This is the roof frame of a robot's deck case, under a 1.5 mm sheet cover. It carries a turret with a 14 kg arm that tilts it with up to 40 Nm, and with several times that in a shock.

Datum: turret axis, y forward, z = 0 at the underside.

- Room: x = ±78.5, y = -268 to 76.
- Supports with M4 threads: (±43, -264), (±43, 64), (±71, -50).
- Turret bearing on top: 76 mm outside. Its clamp ring bears on it alone, 0.2 mm clear of the plate, and has six M4 screws on an 89 mm circle, the first on the x axis. A 65 mm hub turns inside.
- Gearbox below: M4 threads at (-16, ±43) and (32, ±43). Its round cover, 80 mm, stands up 3 mm, with screw heads 1.7 mm higher.
- A nut, 28 mm across, hangs from the cover at (58, -240).
- Cover screws: M3 from the sides at z = 3; left y = -240, -170, -100, -30, 40; right -205, -135, -65, -30, 40.

Four a year.

One flat plate ties the arm's bearing, its gearbox and six supports together. It is 8 mm 6061-T6, cut by laser, then counterbored, countersunk and tapped.

The bearing lies on the top round a 70 mm hole. From below, an 80.2 mm recess centres the gearbox by its cover. It is 5 mm deep, to clear the screw heads, so a 3 mm lip remains under the bearing. At 40 Nm the ring presses with 4 x 40,000 / (π x 73²) = 9.6 N/mm, and the arm's weight adds 0.6. On a lever of 3.6 mm that bends the lip with 24 MPa. The clamp ring's six screws add more. At 3 Nm, usual for M4, each pulls with about 3.75 kN; together they press with 98 N/mm and bend the lip with 235 MPa, close to its yield. So they must be tightened to only 1 Nm, and set with threadlocker. That makes 79 MPa, or 103 MPa with the arm's load, which leaves room for shocks.

Behind the turret a window of 134 x 191 mm saves about 0.55 kg. Where the M3 screws enter, the side rails are at least 9.5 mm wide, enough for holes that go in 8.5 mm. A round notch of 30 mm in the window's edge lets the nut pass. The screws from above are countersunk, so the cover lies flat. The two at y = -264 lie 4 mm from the rear edge, and their 9 mm countersinks break out of it by 0.5 mm. The heads still seat on the rest of the cone, but the nicks must be deburred, and filled with liquid gasket when the cover goes on.

CAD program (FreeCAD, mm):

```python
"""Case plate. Here y counts from the robot's rear axle, so the turret's axis lies at y = 522; z = 0 is the underside."""

import math
import FreeCAD as App
import Part
from FreeCAD import Vector

PITCHES = {3: 0.5, 4: 0.7, 5: 0.8, 6: 1.0, 8: 1.25, 10: 1.5, 12: 1.75, 16: 1.5, 20: 1.5, 25: 1.5}
CLEAR = {3: 3.4, 4: 4.5, 5: 5.5, 6: 6.6, 8: 9.0}
SINK = 2.24  # head of an ISO 10642 screw, in diameters
SMALL_RADIUS = 40  # the turret's gearbox
TURRET_SCREWS = [(x, y) for x in (-43, 43) for y in (-16, 32)]
CASE_FROM = 254
CASE_TO = 598
CASE_W = 160
CASE_SKIN = 1.5
CASE_T = 8
CASE_WALL_YS = (258, 586)
CASE_WALL_SCREW = 43
CASE_SIDE_SCREWS = [282 + 70 * k for k in range(5)]
CASE_POSTS, CASE_WINDOW = [(-71, 472), (71, 472)], (267, 458, 134)  # the window in its plate: from, to and width
SERVICE_Y = 387
SERVICE_SCREWS = [SERVICE_Y + 70 * k for k in (-1, 0, 1)]
CASE_ELBOW = (58, 282)
TURRET_Y = 522
SLEW_OUTER = 70
SEAT_PCD = 89

UP = Vector(0, 0, 1)
DOWN = Vector(0, 0, -1)


def ring_of(pcd, count, start=0):
    return [(pcd / 2 * math.cos(a), pcd / 2 * math.sin(a)) for a in (math.radians(start + k * 360 / count) for k in range(count))]


def tapped(d, depth, mouth, into, through=False):
    """A metric thread. A blind one has the tap drill's hole and point under it."""
    thread = drilled(d, depth, mouth, into)
    if through:
        return thread
    core, floor = d - PITCHES[d], depth + 2 * PITCHES[d]
    hole = drilled(core, floor - depth, mouth + into * depth, into)
    point = Part.makeCone(core / 2, 0, 0.18 * core, mouth + into * floor, into)
    return thread.multiFuse([hole, point])


def drilled(d, depth, mouth, into):
    return Part.makeCylinder(d / 2, depth, mouth, into)


def countersunk(d, depth, mouth, into):
    head = (SINK * d - CLEAR[d]) / 2
    cone = Part.makeCone(SINK * d / 2, CLEAR[d] / 2, head, mouth, into)
    return cone.fuse(drilled(CLEAR[d], depth - head, mouth + into * head, into))


def rounded_block(x, y, width, length, radius):
    """A block through the plate, centred on (x, y), with its upright edges rounded."""
    block = Part.makeBox(width, length, CASE_T, Vector(x - width / 2, y - length / 2, 0))
    return block.makeFillet(radius, [e for e in block.Edges if e.BoundBox.ZLength > CASE_T / 2])


def shifted(points, by):
    return [(x + by[0], y + by[1]) for x, y in points]


def case_wall_screws():
    return [(s * CASE_WALL_SCREW, y) for s in (-1, 1) for y in CASE_WALL_YS]


def case_side_screws(s):
    return CASE_SIDE_SCREWS if s < 0 else SERVICE_SCREWS + [y for y in CASE_SIDE_SCREWS if y > SERVICE_SCREWS[-1]]


part = Part.makeBox(CASE_W - 2 * CASE_SKIN, CASE_TO - CASE_FROM, CASE_T, Vector(CASE_SKIN - CASE_W / 2, CASE_FROM, 0))
part = part.makeChamfer(1.2, [e for e in part.Edges if e.BoundBox.YLength > 1 and abs(e.CenterOfMass.z - CASE_T) < 1e-6])

start, end, width = CASE_WINDOW
part = part.cut(rounded_block(0, (start + end) / 2, width, end - start, 10))
part = part.cut(Part.makeCylinder(15, CASE_T, Vector(*CASE_ELBOW, 0)))
for x in (-61, 61):
    part = part.cut(rounded_block(x, TURRET_Y, 16, 80, 6))
part = part.cut(Part.makeCylinder(SLEW_OUTER / 2, CASE_T, Vector(0, TURRET_Y, 0)))
part = part.cut(drilled(2 * SMALL_RADIUS + 0.2, 5, Vector(0, TURRET_Y, 0), UP))  # centres the gearbox by its cover

holes = [tapped(4, CASE_T, Vector(x, y, CASE_T), DOWN, through=True) for x, y in shifted(ring_of(SEAT_PCD, 6), (0, TURRET_Y))]
for x, y in [*case_wall_screws(), *CASE_POSTS, *[(y, TURRET_Y - x) for x, y in TURRET_SCREWS]]:
    holes.append(countersunk(4, CASE_T, Vector(x, y, CASE_T), DOWN))
for s in (-1, 1):
    for y in case_side_screws(s):
        holes.append(tapped(3, 7, Vector(s * (CASE_W / 2 - CASE_SKIN), y, CASE_T / 2 - 1), Vector(-s, 0, 0)))
for hole in holes:
    part = part.cut(hole)

result = part
Part.show(result)
```
